An electronics cabinet on a field robot is open at the front so that its controller can be drawn out. The opening needs a cover that one person can take off.

- The side walls are 300 mm apart inside. The roof's underside is 317 mm above the deck.
- Two M5 screws come down through the roof, 16 mm behind the front plane and 140 mm either side of the middle.
- The controller's case stands on the deck in the middle, starts 16 mm behind the front plane, and is 280 mm wide and 150 mm high.
- Cooling air must enter at the bottom through a gap at least 30 mm high, across the full width.
- It sees showers, sun and the push of a hand; no other load.
- Make two a year.

The cover hangs from the roof, since the screws are there and the bottom has to stay open for air. It is one 2 mm sheet of 5052, which bends well, laser-cut and bent once.

The top lip is 26 deep and has two 6.4 holes for M5 clinch nuts, so both screws are undone from above with no loose nut behind. The face is 281 high and ends 36 mm above the deck, which leaves the air gap. At 298 wide it has 1 mm on each side and drops in between the walls without rubbing.

The free bottom edge would flutter and feel sharp, and a lip turned in by 15 mm would cure that. But the controller's case would start 1 mm behind it, and that is too near: the air that enters under the panel must rise in front of the case, and the lip would leave it a slot of 1 mm there, besides 10 mm at each side of the case.

So the sheet ends flat, with a push-on rubber edging that adds no more than 2 mm to each face and below. That leaves 12 mm in front of the case and 34 mm above the deck. The edging covers the sharp edge. Under the push of a hand a lip would meet the case after 1 mm; without it the face would swing in by 12 mm about its top bend. So two stick-on rubber buffers, 13 mm high, go on the inside of the face just above the edging, 100 mm either side of the middle, and stop it after the same 1 mm. Outward the edge can still swing, as it could with the lip.

The model, in build123d, is the bare sheet; the edging and the buffers are bought and put on after bending:

```python
"""Front panel, where it stands on the robot: x runs to the rear, with the front plane at -318, y = 0 is the middle, and z runs up, with the deck's top at 456."""

import math
from build123d import *

HULL_TOP = 447
LID_T = 3
DECK_T = 6
DECK_Z = HULL_TOP + LID_T + DECK_T
CABINET_X, CABINET_HALF, ROOF_Z, WALL_T, ROOF_T = (-318, -132), 152, 776, 2, 3
PANEL_T, PANEL_GAP, PANEL_SCREWS = 2, 36, [(-302, -140), (-302, 140)]
Z = Vector(0, 0, 1)
UP = (Align.CENTER, Align.CENTER, Align.MIN)
CUT = Mode.SUBTRACT
CLINCH = {4: (5.4, 7.9), 5: (6.4, 8.7)}  # shank, body


def level(points, z):
    return [(p[0], p[1], z) for p in points]


def outline(points, plane=Plane.XY):
    """A closed sketch through points (u, v). A third number rounds that corner, or chamfers it if negative."""
    corners = []
    for before, p, after in zip(points[-1:] + points[:-1], points, points[1:] + points[:1]):
        here, size = Vector(*p[:2]), p[2] if len(p) > 2 else 0
        a, b = (Vector(*before[:2]) - here).normalized(), (Vector(*after[:2]) - here).normalized()
        half = math.radians(a.get_angle(b)) / 2
        leg = size / math.tan(half) if size > 0 else -size
        crown = here + (a + b).normalized() * (size / math.sin(half) - size) if size > 0 else None
        corners.append((here + a * leg, crown, here + b * leg))
    edges = []
    for (start, crown, end), following in zip(corners, corners[1:] + corners[:1]):
        if (end - start).length > 1e-6:
            edges.append(Edge.make_line(start, end) if crown is None else Edge.make_three_point_arc(start, crown, end))
        if (following[0] - end).length > 1e-6:
            edges.append(Edge.make_line(end, following[0]))
    face = Face(Wire(edges))
    return plane.from_local_coords(face if face.normal_at().Z > 0 else -face)


def rods(points, d, length, way=Z, mode=Mode.ADD):
    with Locations(*[Plane(origin=p, z_dir=way) for p in points]):
        Cylinder(d / 2, length, align=UP, mode=mode)


def holes(points, d, depth, way=-Z):
    rods(points, d, depth, way, CUT)


def bent(points, t, radius, plane):
    """The section of a bent sheet: one face runs through the points, and the metal lies to their right."""
    line = [Vector(*p) for p in points]
    ways = [(b - a).normalized() for a, b in zip(line, line[1:])]
    near, far = [], []
    for p, a, b in zip(line, ways[:1] + ways, ways + ways[-1:]):
        turn, mitre = a.cross(b).Z, (a + b).cross(Z) / (1 + a.dot(b))
        sizes = (0, 0) if abs(turn) < 1e-6 else (radius, radius + t) if turn > 0 else (radius + t, radius)
        near.append((p.X, p.Y, sizes[0]))
        far.append(((p + mitre * t).X, (p + mitre * t).Y, sizes[1]))
    return outline(near + far[::-1], plane)


ACROSS = Plane.XZ  # sketches in x and z; their depth runs to -y

front, top, low = CABINET_X[0], ROOF_Z - ROOF_T, DECK_Z + PANEL_GAP  # air comes in under it
with BuildPart() as panel:
    extrude(bent([(front, low), (front, top), (front + 26, top)], PANEL_T, PANEL_T, ACROSS), CABINET_HALF - WALL_T - 1, both=True)  # no lip below: the air rises there, in front of the controller's case
    holes(level(PANEL_SCREWS, top), CLINCH[5][0], PANEL_T)

result = panel.part
```
